Carries one drill in a close-packed drilling head. Datum: the bearing plate's front face; z toward the work.

- Drill: 3.3 mm plain shank, 49 mm long with 18 mm of flute. Its point must stand 45 mm or more beyond the head's face at z 55. Reground drills are reset by up to 3 mm.
- Load: 400 N feed plus 35 N preload, 0.5 N m, 2,400 rpm.
- Thrust bearing 8 × 16 × 5 mm, on a floor at z −7.
- Tail bearing 6 × 13 × 5 mm, from z −14.3. An M5 lock nut pushes it against a wave washer, which gives the preload, and stops with the washer 0.03 mm short of flat.
- Needle bearing for a 9 mm shaft, z 42 to 50; seal to z 54.
- Driving pinion: 24 teeth, module 0.7, 20°, 15.75 mm away, z 14.5 to 32.5.
- Neighbouring spindles: 14.7 mm away, 12.5 mm thick, with 16.1 mm gears at z 14.5 to 22.5.
- 240 a year.

The centre distance gives 21 teeth, 16.1 mm over the tips. The neighbours' gears are as wide and only 14.7 mm away, so these teeth sit beyond them, at z 24.5 to 32.5. There they pass a 12.5 mm shaft with 0.4 mm to spare.

Teeth are cut on the spindle itself, as their roots are only 12.95 mm across. The 12.5 mm body below them ends in a shoulder at z −2 that backs the thrust bearing. From there the tail steps down to 8, 6 and 5 mm, for thrust bearing, tail bearing and nut thread.

The needles run directly on the 9 mm nose. That needs a hard ground surface, so the steel is 16MnCr5: turned, hobbed, case-hardened, ground.

The nose ends at z 77. A 3.3 mm socket, 23 mm deep, takes 21 mm of shank, which puts the point 50 mm beyond the face. Two M3 side threads clamp the drill. An M3 thread below the socket takes a backing screw, which resets reground drills.

CAD program (build123d, mm):

```python
"""Spindle."""

from math import acos, cos, degrees, pi, radians, sin, tan
from build123d import *

SNUG = 0.01  # g6, for the thrust bearing's seat
SMALL_TIGHT = 0.008
EDGE = 0.5  # edge breaks and lead-ins
MOUTH = 0.3  # lead-in of small holes and shaft ends
PITCH = {3: 0.5, 4: 0.7, 5: 0.8, 6: 1}
CENTRE_D = 2  # 60 degree centre holes of the ground shafts
Z_REAR, REAR_H, CASE_H, HOUSING_H = 65, 30, 92, 38
Z_JOINT = Z_REAR + REAR_H
Z_SEAM = Z_JOINT + CASE_H
Z_FACE = Z_SEAM + HOUSING_H
MODULE = 0.7
SPINDLE_TEETH = 21
BACKLASH = 0.05  # off each gear's teeth
FACE2 = 8
JOURNAL_D, RELIEF_W, RELIEF_DEEP = 6, 1, 0.2
PINION_H, PINION_GAP = 18, 1.5  # the driving pinion spans both planes of spindle teeth, and ends this far short of the plate at Z_PLATE
PLATE_H = 10
Z_PLATE = Z_FACE - PLATE_H
HOUSING_SPIGOT = 6
BOSS_H = 11
Z_DECK = Z_SEAM - HOUSING_SPIGOT  # the bearing plate's front face, z = 0 of this part
Z_LEVEL2 = Z_PLATE - PINION_GAP - PINION_H
THRUST_BORE = 8
THRUST_H = 5
THRUST_WASHER = 1.5
THRUST_STAGGER = THRUST_H + 0.5
INNER_FLOOR = -THRUST_WASHER
OUTER_FLOOR = INNER_FLOOR - THRUST_STAGGER
TAIL_D, TAIL_RELIEF_D, TAIL_RELIEF, TAIL_STEP, TAIL_SEAT_END, TAIL_END = 5, 3.8, 1.6, -8, -13.3, -21.5
NOSE_D, NOSE_OUT = 9, 22
Z_NOSE = Z_FACE + BOSS_H + NOSE_OUT
NOSE_END = Z_NOSE - Z_DECK
SPINDLE_D = 12.5  # backs the thrust washer to just past its ball circle of about 12
INNER_TEETH = Z_LEVEL2 - Z_DECK
NOSE_ROOT = INNER_TEETH + PINION_H
OUTER_TEETH = NOSE_ROOT - FACE2
DRILL_D = 3.3
DRILL_SOCKET = 23
BACKING_TAPPED = (30, 31)
SET_SCREW_D = 3
SET_SCREW_BACK = (9.5, 14.5)
ON = (Align.CENTER, Align.CENTER, Align.MIN)


def polar(radius, angle):
    return radius * cos(radians(angle)), radius * sin(radians(angle))


TAPPED = {3: (8, 10), 4: (10, 12.5), 5: (14, 17)}


def turned(points):
    """The half section of a round piece, from (diameter, z) corners."""
    with BuildSketch(Plane.XZ) as section:
        Polygon(*[(d / 2, z) for d, z in points], align=None)
    return section.sketch


def drilled(d, depth, core=None, core_depth=None, mouth=MOUTH):
    """A blind hole down from z = 0: chamfer, thread or reamed length, and the drill's length and 140 degree point."""
    core, core_depth = core or d, core_depth or depth
    steps = [(d, -depth), (core, -depth)] if core_depth > depth else []
    with BuildPart(mode=Mode.PRIVATE) as hole:
        revolve(turned([(0, 0), (d + 2 * mouth, 0), (d, -mouth), *steps, (core, -core_depth), (0, -core_depth - core / 2 * tan(radians(20)))]), Axis.Z)
    return hole.part


def tapped(d, depths=None):
    thread, drill = depths or TAPPED[d]
    return drilled(d, thread, d - PITCH[d], drill, 0.1)


def centre_hole():
    with BuildPart(mode=Mode.PRIVATE) as hole:
        revolve(turned([(0, 0), (CENTRE_D, 0), (0, -CENTRE_D / 2 / tan(radians(30)))]), Axis.Z)
    return hole.part


def bottom(points, z):
    return [Pos(x, y, z) * Rot(180, 0, 0) for x, y in points]


def gear_outline(teeth, shift=0, thinner=BACKLASH, tip_d=None, crown_d=None):
    """Involute teeth of 20 degrees with round roots, the first tooth on +X. Stub teeth end at tip_d, and may be rounded over to crown_d."""
    pitch = MODULE * teeth / 2
    base, middle = pitch * cos(radians(20)), pitch + shift * MODULE
    tip, root = tip_d / 2 if tip_d else middle + MODULE, middle - 1.25 * MODULE
    thickness = MODULE * (pi / 2 + 2 * shift * tan(radians(20))) - thinner
    involute = lambda r: tan(acos(base / r)) - acos(base / r)
    half = lambda r: degrees(thickness / (2 * pitch) + involute(pitch) - involute(r))
    step = 360 / teeth
    with BuildSketch() as outline:
        with BuildLine():
            for k in range(teeth):
                at = k * step
                for side in (-1, 1):
                    ThreePointArc(*[polar(r, at + side * half(r)) for r in (base, middle, tip)])
                ThreePointArc(polar(tip, at - half(tip)), polar(crown_d / 2 if crown_d else tip, at), polar(tip, at + half(tip)))
                ThreePointArc(polar(base, at + half(base)), polar(root, at + step / 2), polar(base, at + step - half(base)))
        make_face()
    return outline.sketch


def groove(d, floor, z0, z1):
    return [(d, z0), (floor, z0), (floor, z1), (d, z1)]


def start(d, z, size=EDGE):
    """An outside edge, broken, where a diameter begins."""
    return [(d - 2 * size, z), (d, z + size)]


def finish(d, z, size=EDGE):
    """An outside edge, broken, where a diameter ends."""
    return [(d, z - size), (d - 2 * size, z)]


def round_piece(outside, inside):
    """The half section between an outside and an inside line."""
    return turned([*outside, *inside[::-1]])


SPINDLE_TAIL = [*start(TAIL_D, TAIL_END, 0.6), (TAIL_D, TAIL_SEAT_END), *start(JOURNAL_D + SMALL_TIGHT, TAIL_SEAT_END, MOUTH), (JOURNAL_D + SMALL_TIGHT, TAIL_STEP), *start(THRUST_BORE - SNUG, TAIL_STEP, MOUTH)]
SPINDLE_NOSE = [(SPINDLE_D, NOSE_ROOT), (NOSE_D, NOSE_ROOT), *finish(NOSE_D, NOSE_END)]
SPINDLE_GROOVES = [(TAIL_RELIEF_D, TAIL_SEAT_END - TAIL_RELIEF, TAIL_SEAT_END), (NOSE_D - 2 * RELIEF_DEEP, NOSE_ROOT, NOSE_ROOT + RELIEF_W)]


def thrust_shoulder(floor):
    """The ground seat runs right up to the shoulder, so that the shaft washer is centred over its whole bore."""
    return [(THRUST_BORE - SNUG, floor + THRUST_H), (SPINDLE_D, floor + THRUST_H)]


def solid_piece(outside):
    return round_piece(outside, [(0, outside[0][1]), (0, outside[-1][1])])


def outside_groove(floor, z0, z1):
    return turned(groove(floor + 6, floor, z0, z1))


floor = OUTER_FLOOR
teeth_z = OUTER_TEETH

tapped_to, drilled_to = BACKING_TAPPED
with BuildPart() as spindle:
    revolve(solid_piece(SPINDLE_TAIL + thrust_shoulder(floor) + SPINDLE_NOSE), Axis.Z)
    for cut in SPINDLE_GROOVES:
        revolve(outside_groove(*cut), Axis.Z, mode=Mode.SUBTRACT)
    extrude(Pos(0, 0, teeth_z) * gear_outline(SPINDLE_TEETH), FACE2, dir=(0, 0, 1))
    with Locations(*bottom([(0, 0)], TAIL_END)):
        add(centre_hole(), mode=Mode.SUBTRACT)
    with Locations((0, 0, NOSE_END)):
        add(drilled(DRILL_D, DRILL_SOCKET), mode=Mode.SUBTRACT)
        add(tapped(SET_SCREW_D, (tapped_to, drilled_to)), mode=Mode.SUBTRACT)
    with Locations(*[Pos(0, 0, NOSE_END - back) * Rot(0, 90, 0) for back in SET_SCREW_BACK]):
        Cylinder(SET_SCREW_D / 2, NOSE_D, align=ON, mode=Mode.SUBTRACT)

result = spindle.part
```
